Wanted: the hub that carries a fine needle and locks it to any Luer lock syringe (ISO 80369-7). Heights are from the hub's open mouth.

The syringe's cone has a 6% taper and is 3.98 mm at its tip. It should wedge 4.7 to 6.5 mm in. Round it is a collar with a right-hand, two-start thread, lead 5 mm, roots 8 mm, crests 7 mm and ridges 0.8 mm wide at the root. When locked, the collar's end is at 3.3. The standard asks for a socket 4.270 to 4.315 mm at the mouth and at least 7.5 mm deep, and for lugs 7.78 mm across, 2.7 to 3.5 mm wide and 1.2 mm thick at most.

The needle is steel tube, 0.5 mm outside and 0.3 mm bore. It must stand straight and bear a 22 N pull. Fingers lock the hub with up to 120 N mm, and it takes a 35 N pull. Solvent samples run through it. 3,000 a year.

The sample runs through the hub, so it is 316 stainless, turned from bar, with flats and lugs milled and the taper bored last.

The socket is 4.28 mm at the mouth and 7.6 mm deep, so the cone touches 5.0 mm in and is wedged tight at 5.6 mm. A 0.3 mm lead-in guides it.

The two lugs are 2.8 mm wide and 0.8 mm thick. Across that width the thread climbs 0.6 mm, so they take up 1.4 mm of the 1.7 mm between ridges. At 35 N they see about 8 MPa in shear.

The grip is 5.6 mm across flats with corners rounded to 6.7 mm. It begins just beyond the collar, and 120 N mm takes about 33 N on each of two opposite flats, pressed at the edge.

The nose narrows towards the needle. Its 0.6 mm hole is 3 mm deep and leaves 0.05 mm a side for solder. The tube stands on the drill's cone, which centres it, above a 0.4 mm passage. A countersink 1.2 mm across leads the tube in and holds the ring of solder.

CAD program (OpenSCAD, mm):

```openscad
// Needle hub. Luer female lock.

$fn = 96;

TAPER = 0.06;
FEMALE_L = 7.6;
FEMALE_D = 4.28;
LUER_EDGE = 0.3;  // lead-in at the hub's mouth
LUG_SPAN = 7.78;
LUG_W = 2.8;
LUG_T = 0.8;
LUG_ROOT = 1.6;
HUB_L = 12.3;
HUB_NECK = 5.4;
GRIP_D = 6.7;
GRIP_AF = 5.6;
GRIP_FROM = 3.9;
GRIP_TO = 6.9;
GRIP_EDGE = 0.4;
SHOULDER_D = 4.8;
SHOULDER_Z = 7.6;
WAIST_D = 2.7;
WAIST_Z = 9.7;
FLARE_R = 4;
OLIVE_D = 3;
OLIVE_Z = 10.2;
OLIVE_R = 5;
NOSE_D = 2.3;
HUB_DRILL = 3.7;
HUB_BORE = 0.4;
NEEDLE_D = 0.5;
NEEDLE_HOLE = NEEDLE_D + 0.1;  // room for the solder; the tube stands centred on the drill's cone
NEEDLE_SEAT = 3;
WELL_D = 1.2;  // leads the tube in, and holds the ring of solder
LUG_CORNER = asin(LUG_W / LUG_SPAN);
HOLLOW_R = GRIP_D / 2 + LUG_ROOT;
HOLLOW_FROM = LUG_CORNER + acos((pow(HOLLOW_R, 2) + pow(LUG_SPAN / 2, 2) - pow(LUG_ROOT, 2)) / (HOLLOW_R * LUG_SPAN));
eps = 0.01;

// Length of a drill's 118 degree point.
function point_of(drill) = drill / 2 / tan(59);

// Points of an arc from a to b; it bulges to the left for r > 0, to the right for r < 0.
function radius_arc(a, b, r, n = 24) =
    let (d = b - a,
         l = norm(d),
         c = (a + b) / 2 - sign(r) * sqrt(r * r - l * l / 4) * [-d.y, d.x] / l,
         from = atan2(a.y - c.y, a.x - c.x),
         sweep = -sign(r) * 2 * asin(l / 2 / abs(r)))
    [for (i = [0 : n]) c + abs(r) * [cos(from + sweep * i / n), sin(from + sweep * i / n)]];

seat = HUB_L - NEEDLE_SEAT + point_of(NEEDLE_HOLE - NEEDLE_D);

module body() {
    intersection() {
        rotate_extrude()
            polygon(concat(
                [[0, HUB_L], [0, 0], [HUB_NECK / 2, 0], [HUB_NECK / 2, GRIP_FROM - GRIP_EDGE],
                 [GRIP_D / 2, GRIP_FROM], [GRIP_D / 2, GRIP_TO]],
                radius_arc([SHOULDER_D / 2, SHOULDER_Z], [WAIST_D / 2, WAIST_Z], FLARE_R),
                radius_arc([OLIVE_D / 2, OLIVE_Z], [NOSE_D / 2, HUB_L], -OLIVE_R)));
        linear_extrude(HUB_L)
            square(GRIP_AF, center = true);
    }
}

// Curved slot with round ends, between the lugs.
module hollow() {
    n = 48;
    sweep = 180 - 2 * HOLLOW_FROM;
    polygon(concat(
        [for (i = [0 : n]) let (a = HOLLOW_FROM + sweep * i / n) (HOLLOW_R - LUG_ROOT) * [cos(a), sin(a)]],
        [for (i = [n : -1 : 0]) let (a = HOLLOW_FROM + sweep * i / n) (HOLLOW_R + LUG_ROOT) * [cos(a), sin(a)]]));
    for (a = [HOLLOW_FROM, 180 - HOLLOW_FROM])
        rotate(a)
            translate([HOLLOW_R, 0])
                circle(LUG_ROOT);
}

module lugs() {
    linear_extrude(LUG_T)
        difference() {
            circle(LUG_SPAN / 2);
            for (side = [0, 180])
                rotate(side)
                    hollow();
        }
}

module bore() {
    rotate_extrude()
        polygon([[0, -eps], [FEMALE_D / 2 + LUER_EDGE, -eps], [FEMALE_D / 2 + LUER_EDGE, 0],
                 [(FEMALE_D - TAPER * LUER_EDGE) / 2, LUER_EDGE],
                 [(FEMALE_D - TAPER * FEMALE_L) / 2, FEMALE_L], [HUB_DRILL / 2, FEMALE_L],
                 [0, FEMALE_L + point_of(HUB_DRILL)]]);
    rotate_extrude()
        polygon([[0, seat - point_of(NEEDLE_HOLE)], [NEEDLE_HOLE / 2, seat],
                 [NEEDLE_HOLE / 2, HUB_L + eps], [0, HUB_L + eps]]);
    translate([0, 0, FEMALE_L])
        cylinder(d = HUB_BORE, h = HUB_L - FEMALE_L + eps);
    translate([0, 0, HUB_L - WELL_D / 2])
        cylinder(r1 = 0, r2 = WELL_D / 2 + eps, h = WELL_D / 2 + eps);
}

difference() {
    union() {
        body();
        lugs();
    }
    bore();
}
```
